The front half of a ball that holds a drone's camera and is tilted by hand. Datum: the crossing of the tilt axis x and the lens axis z, which points forward.

- Camera module: base 8 x 8 mm from z -1.4 to 1.1, barrel 7 mm across to z 5.9.
- Window: flat glass, 8.4 x 0.5 mm, ahead of the barrel.
- The rear half of the ball, 6.8 mm in radius, meets it at z 0. Notches in its rim, 1.35 mm in radius about the tilt axis, leave room for trunnions.
- Saddles at both sides: slots 2.8 mm wide out to x ±9.8. Rubber rings, 2.5 mm bore and 1 mm cord, lie at x ±7.7 in slots 4.2 mm wide and are to give the friction, about 5 N mm.
- Body opening: 12 mm wide ahead of the ball; the ball's own room is 7 mm in radius.
- A fingertip sets the tilt and may push with 10 N.
- 100,000 a year.

The bezel must locate the module, the glass and the tilt axis together, so one ABS moulding carries all three. A square pocket, 8.15 mm wide, takes the front of the module's base. The glass drops into a seat from the front at z 6.1, which is 0.2 mm ahead of the barrel, and its face lies 0.4 mm behind the rim, where a flat wall can't scratch it.

Solid trunnions, 2.6 mm thick, reach to x ±9.3. They stretch the rings slightly to about 4.6 mm, so the 4.2 mm slots squeeze them and hold the setting.

From the ball a snout of 11 mm runs out to z 7. Pushed at its end, the friction yields to 5 / 7 = 0.7 N, easy for a finger. Eighteen low ribs round the snout give grip and bring it to 11.6 mm, which still passes the opening. The mould parts through the trunnions' middle, so they need no slides.

The model, in build123d:

```python
"""Camera bezel."""

import math
from build123d import *

WALL = 1.0
DRAFT = 0.7  # degrees, on the grip ribs
SIDES = (1, -1)
BALL_R, BEZEL_D, SNOUT, GLASS_D, GLASS_T = 6.8, 11, 7, 8.4, 0.5
GLASS_Z = SNOUT - GLASS_T - 0.4
KNURL_COUNT, KNURL_H = 18, 0.3
MODULE_W = 8
MODULE_FRONT = 1.1
BARREL_D = 7
TRUNNION_D = 2.6
TRUNNION_END = 9.3


def tapered(plan, root, tip, draft=DRAFT):
    """A flat sketch raised from height root to height tip, narrowing by the draft."""
    prism = Solid.extrude((Pos(0, 0, root) * plan).faces()[0], (0, 0, tip - root))
    return prism.draft(prism.faces().sort_by(Axis.Z)[1:-1], Plane((0, 0, root), z_dir=(0, 0, tip - root)), draft)


def oblong(xs, ys, corner=0.0):
    """A rectangle that spans xs and ys; a slot, if its corners are half its width."""
    width, length = abs(xs[1] - xs[0]), abs(ys[1] - ys[0])
    with BuildSketch() as plan:
        with Locations((sum(xs) / 2, sum(ys) / 2)):
            if corner > min(width, length) / 2 - 0.01:
                SlotOverall(max(width, length), min(width, length), rotation=90 * (length > width))
            elif corner:
                RectangleRounded(width, length, corner)
            else:
                Rectangle(width, length)
    return plan.sketch


def about(width, middle=0.0):
    return middle - width / 2, middle + width / 2


r, lip = BEZEL_D / 2, GLASS_Z
with BuildPart() as bezel:
    with BuildSketch(Plane.XZ):
        with BuildLine():
            neck = (r + 0.1, math.sqrt(BALL_R**2 - (r + 0.1) ** 2))
            RadiusArc((BALL_R, 0), neck, -BALL_R)
            Polyline(neck, (r, SNOUT - 0.4), (r - 0.4, SNOUT), (GLASS_D / 2 + 0.45, SNOUT), (GLASS_D / 2 + 0.05, lip + GLASS_T), (GLASS_D / 2 + 0.05, lip),
                     (BARREL_D / 2 + 0.1, lip), (BARREL_D / 2 + 0.1, lip - WALL), (r - 1.2, lip - WALL), (r - 1.1, 0), (BALL_R, 0))
        make_face()
    revolve(axis=Axis.Z)
    with PolarLocations(0, KNURL_COUNT):  # grip for setting the tilt
        add(tapered(oblong((r - 0.3, r + KNURL_H), about(0.9)), 3.4, SNOUT - 1.4))
    for side in SIDES:  # trunnions
        add(Solid.make_cylinder(TRUNNION_D / 2, TRUNNION_END - 5, Plane((side * 5, 0, 0), z_dir=(side, 0, 0))))
    with BuildSketch():
        RectangleRounded(MODULE_W + 0.15, MODULE_W + 0.15, 1)
    extrude(amount=MODULE_FRONT, mode=Mode.SUBTRACT)

result = bezel.part
```
